Customers pull cup lids one at a time from the bottom of a stack on the kiosk's side. This part guards and guides the stack above the dispenser block.

The lids are 95 mm across and must slide down freely by their own weight. The block has a round socket of 102.5 mm bore, 20 mm deep, with its floor 1,199 mm above the ground. A loose cap closes the top. Its plug is 97.4 mm across and its head adds 16 mm of height.

Staff should see from a distance how many lids are left. They refill from the top, so the cap's upper face stays below 1,820 mm. Within that height, hold as many lids as you can. Indoors, on the public side; 150 a year.

Seeing the stock calls for a clear wall, and a round stack calls for a plain tube. Acrylic tube is sold in this form, so the piece is only sawn to length and needs no tool.

A tube of 102 mm with a 2 mm wall suits all three neighbours. Outside, it leaves 0.25 mm all round in the socket for adhesive. Its 98 mm bore gives the lids 1.5 mm all round, and the cap's plug 0.3 mm. Stock tube of this size can be 0.5 mm or more over or under, and the socket has only 0.5 mm of play in all. So the tube is ordered at no more than 102.3 mm outside and no less than 97.6 mm inside, and each length is gauged before it is sawn.

The length is 581 mm. From the socket's floor that puts the rim at 1,780 mm and the top of the cap at 1,796 mm, so nearly all the permitted height holds lids.

There are no holes or slots. The ends are square: the lower one stands on the socket's floor, and the cap rests on the upper one.

CAD program (FreeCAD, mm):

```python
"""Lid tube. z = 0 is its lower end, on the socket's floor, 1199 above the ground."""

import FreeCAD as App
import Part
from FreeCAD import Vector

LID_BLOCK_Z = (1116, 1219)
LID_TUBE_TOP = 1780
LID_TUBE_D = 102
LID_TUBE_WALL = 2


def make_clear_tube(length, d, wall):
    outer = Part.makeCylinder(d / 2, length)
    inner = Part.makeCylinder(d / 2 - wall, length)
    return outer.cut(inner)


result = make_clear_tube(LID_TUBE_TOP - LID_BLOCK_Z[1] + 20, LID_TUBE_D, LID_TUBE_WALL)
Part.show(result)
```
